The toggle of a pneumatic bench crimper needs the near wall, roof and front lip of its finger guard, which slides on from the front through a housing window 34 mm wide; a separate far wall meets the roof 9.6 mm beyond the mid-plane. Measured from an M3 thread in the near cheek, whose outer face lies up to 10.84 mm from the mid-plane, a fixed stud head of 5.5 mm diameter sits 40 mm behind and 15.5 mm above, the push link takes oil from above 20 mm behind, and the lever must be visible 3 mm ahead and 18.5 mm above, where the cheek's sloping edge hides half the view. A fixed cover lies under the lip, its top 35 mm above the thread, and no 12 mm finger may pass over it; the window ends 52 mm above the thread, and 1,000 guards a year are needed for dry workshops.

The guard has to stop fingers and come off easily, and it carries no working load. I press wall, roof and lip in one piece from 1.21 mm DC01, which takes the fold and the raised panel and welds well to the far wall. Both are then polished and chromed together.

- **Fit:** the wall's inner face stands 10.84 mm from the mid-plane, so it passes the thickest cheek.
- **Fixing:** a 6.2 mm slot, open to the rear with a flared mouth, slips over the stud head. On this side, only the screw in the 3.4 mm hole has to be undone.
- **Lip:** it curves down on a 9 mm radius and leaves about 9 mm above the cover, too little for a 12 mm finger.
- **Panel:** raised 2.5 mm, it stiffens the thin wall. It runs round the screw, whose head needs a flat seat.
- **Openings:** the cheek covers half of the 15 mm sight hole, leaving about 7 mm. A 6 mm hole in the roof admits oil.

CAD program (build123d, mm):

```python
"""Near guard. x runs to the rear, y up, and z from the mid-plane to the near side; the cheek's M3 thread lies at GUARD_SCREW, not at the origin."""

from math import radians, sin, tan
from build123d import *

CLEAR = {2.5: 2.9, 3: 3.4, 4: 4.5, 6: 6.6}
SHEET_SCATTER = 0.15
LEAD_IN = 1
GUARD_M = 3
WASHER_T = 1.6  # ISO 7089 M8 and ISO 7092 M6
WIDTH = 100
HOOD_TOP = 113.5
LINK_GAP = 6.1
SIDE_T = 3
CHEEK_T = 3.04
GUARD_T = 1.21
SIDE_IN = LINK_GAP / 2
SIDE_OUT = SIDE_IN + SIDE_T
CHEEK_IN = SIDE_OUT + WASHER_T
CHEEK_OUT = CHEEK_IN + CHEEK_T
GUARD_IN = CHEEK_OUT + SHEET_SCATTER  # the guard slides over the thickest cheeks; its screws draw the sides in, which stay flat here
GUARD_OUT = GUARD_IN + GUARD_T
GUARD_SCREW = Vector(-27.5, 54.5)
GUARD_STUD = Vector(12.5, 70)
GUARD_TOP = 102.5
GUARD_REAR = 17.5
FOLD_R = 2 * GUARD_T
GUARD_FOLD = GUARD_TOP - FOLD_R
GUARD_TOE, GUARD_RAKE, GUARD_BOTTOM = Vector(-58, 48.5), 13.5, 43
GUARD_BROW = GUARD_TOE.X + (GUARD_FOLD - GUARD_TOE.Y) * tan(radians(GUARD_RAKE))
ROOF_W = 2 * (GUARD_OUT - FOLD_R)
LIP_R, LIP_FRONT = 9, -46
LIP_ROOT = GUARD_BROW + (LIP_R - FOLD_R) * tan(radians(90 - GUARD_RAKE) / 2)
LIP_AXIS = Axis((LIP_ROOT, GUARD_TOP - LIP_R), (0, 0, 1))
GUARD_OUTLINE = [(GUARD_TOE.X, GUARD_TOE.Y, 6), (-27, 49.5, 5), (-22, GUARD_BOTTOM, 5), (GUARD_REAR, GUARD_BOTTOM, 3),
                 (GUARD_REAR, GUARD_FOLD, 0), (GUARD_BROW, GUARD_FOLD, LIP_R - FOLD_R)]
NIB_R, NIB_L = 2, 0.7
EMBOSS_H, EMBOSS_BLEND = 2.5, 0.5
EMBOSS_TOP, EMBOSS_STEP, EMBOSS_BOTTOM = 99.2, 52.2, 47.2
EMBOSS_REAR = 8
SCALLOP_R, SCALLOP_ANGLE = 4.5, 20  # the emboss goes round the screw
SCALLOP_APEX = GUARD_SCREW.Y + SCALLOP_R / sin(radians(SCALLOP_ANGLE))
EMBOSS_OUTLINE = [
    (-52.5, EMBOSS_STEP, 4),
    (GUARD_SCREW.X - (SCALLOP_APEX - EMBOSS_STEP) * tan(radians(SCALLOP_ANGLE)), EMBOSS_STEP, 4),
    (GUARD_SCREW.X, SCALLOP_APEX, SCALLOP_R),
    (GUARD_SCREW.X + (SCALLOP_APEX - EMBOSS_BOTTOM) * tan(radians(SCALLOP_ANGLE)), EMBOSS_BOTTOM, 4),
    (EMBOSS_REAR, EMBOSS_BOTTOM, 5), (EMBOSS_REAR, EMBOSS_TOP, 5), (-6, EMBOSS_TOP, 6), (-44.5, 89, 6)]
SIGHT_HOLE, SIGHT_D, SIGHT_FLARE_D = Vector(-30.5, 73), 15, 15.6
SMALL_HOLE, SMALL_HOLE_D = Vector(-35.5, 96.5), 3.5
GUARD_HOLES = [(SIGHT_D, SIGHT_HOLE), (SMALL_HOLE_D, SMALL_HOLE), (CLEAR[GUARD_M], GUARD_SCREW)]
GUARD_FORK_W = 6.2  # it slides onto the stud, so the guard comes off with the housing shut
OIL_HOLE_X, OIL_HOLE_D = -7.5, 6
UP = (Align.CENTER, Align.CENTER, Align.MIN)
DOWN = (Align.CENTER, Align.CENTER, Align.MAX)


def outline(corners, origin=Vector()):
    """A polygon through corners (x, y, radius), anticlockwise, seen from origin."""
    points = [Vector(x, y) - origin for x, y, _ in corners]
    with BuildSketch(mode=Mode.PRIVATE) as shape:
        Polygon(*points, align=None)
        for point, (_, _, radius) in zip(points, corners):
            if radius:
                fillet(shape.vertices().sort_by_distance(point)[0], radius)
    return shape.sketch


def fork(centre, width, end):
    """A slot from centre to the edge at x = end, with a lead-in at its mouth."""
    with BuildSketch(mode=Mode.PRIVATE) as shape:
        with Locations((end, centre.Y)):
            SlotCenterToCenter(2 * (end - centre.X), width)
            RegularPolygon(width / 2 + LEAD_IN, 4)
    return shape.sketch


def embossed_block(inside):
    """A block under z = 0 whose top is the inner or outer face of the guard's side, with the raised panel and its flared hole."""
    inset = inside * GUARD_T * tan(radians(45 / 2))
    with BuildPart(mode=Mode.PRIVATE) as part:
        with BuildSketch():
            add(outline(EMBOSS_OUTLINE))
            if inside:
                offset(amount=-inset)
        extrude(amount=EMBOSS_H)
        draft(part.faces().filter_by(Plane.XY, reverse=True), Plane.XY, 45)
        with Locations(SIGHT_HOLE):
            Cone(SIGHT_FLARE_D / 2 + inset, SIGHT_FLARE_D / 2 + inset + EMBOSS_H, EMBOSS_H, align=UP, mode=Mode.SUBTRACT)
            Box(2 * WIDTH, 2 * WIDTH, 2 * EMBOSS_H, align=DOWN)
        fillet(part.edges().group_by(Axis.Z)[-1], EMBOSS_BLEND + (not inside) * GUARD_T)
        foot = part.edges().filter_by_position(Axis.Z, -0.01, 0.01).filter_by(lambda edge: edge.length < WIDTH)
        fillet(foot, EMBOSS_BLEND + inside * GUARD_T)
    return part.part


def guard_side():
    """The embossed side with its fold, which runs on into the lip's rounded edge above a slit."""
    with BuildPart(mode=Mode.PRIVATE) as lip_edge:
        with BuildSketch(Plane.ZY.offset(-LIP_ROOT)):
            with Locations((ROOF_W / 2, GUARD_FOLD)):
                Circle(FOLD_R)
            with Locations((ROOF_W / 2, GUARD_TOP - GUARD_T)):
                Rectangle(FOLD_R, FOLD_R, align=Align.MIN, mode=Mode.INTERSECT)
        revolve(axis=LIP_AXIS, revolution_arc=90)
        split(bisect_by=Plane.YZ.offset(LIP_FRONT))
    with BuildPart(mode=Mode.PRIVATE) as part:
        with Locations((0, 0, GUARD_OUT)):
            add(embossed_block(inside=False))
        with Locations((0, 0, GUARD_IN)):
            add(embossed_block(inside=True), mode=Mode.SUBTRACT)
        extrude(outline(GUARD_OUTLINE), 2 * GUARD_OUT, mode=Mode.INTERSECT)
        extrude(fork(GUARD_STUD, GUARD_FORK_W, GUARD_REAR), 2 * GUARD_OUT, mode=Mode.SUBTRACT)
        for d, place in GUARD_HOLES:
            with Locations(place):
                Hole(d / 2)
        with BuildSketch(Plane.ZY.offset(-LIP_ROOT)):
            with Locations((ROOF_W / 2, GUARD_FOLD)):
                Circle(FOLD_R)
                Circle(FOLD_R - GUARD_T, mode=Mode.SUBTRACT)
                Rectangle(FOLD_R, FOLD_R, align=Align.MIN, mode=Mode.INTERSECT)
        extrude(amount=LIP_ROOT - GUARD_REAR)
        add(lip_edge.part)
    return part.part


# The embossed channel is two pressings, welded along the far fold on a copper mandrel that sets the width and has a pin in the sight holes
with BuildPart() as part:
    with BuildSketch(Plane.ZY.offset(-LIP_ROOT)) as roof:
        with Locations((0, GUARD_TOP - GUARD_T / 2)):
            Rectangle(ROOF_W, GUARD_T)
    revolve(axis=LIP_AXIS, revolution_arc=90)
    with BuildSketch(Plane.XZ):  # the lip's edge with its nib, seen from above
        with Locations((LIP_FRONT, 0)):
            Rectangle(LIP_R, WIDTH, align=(Align.MIN, Align.CENTER))
        with Locations((LIP_FRONT - NIB_L + NIB_R, 0)):
            Circle(NIB_R)
    extrude(amount=-HOOD_TOP, mode=Mode.INTERSECT)
    extrude(roof.sketch, LIP_ROOT - GUARD_REAR)
    with Locations(Location((OIL_HOLE_X, GUARD_TOP, 0), (-90, 0, 0))):
        Hole(OIL_HOLE_D / 2)
    add(guard_side())

result = part.part
```
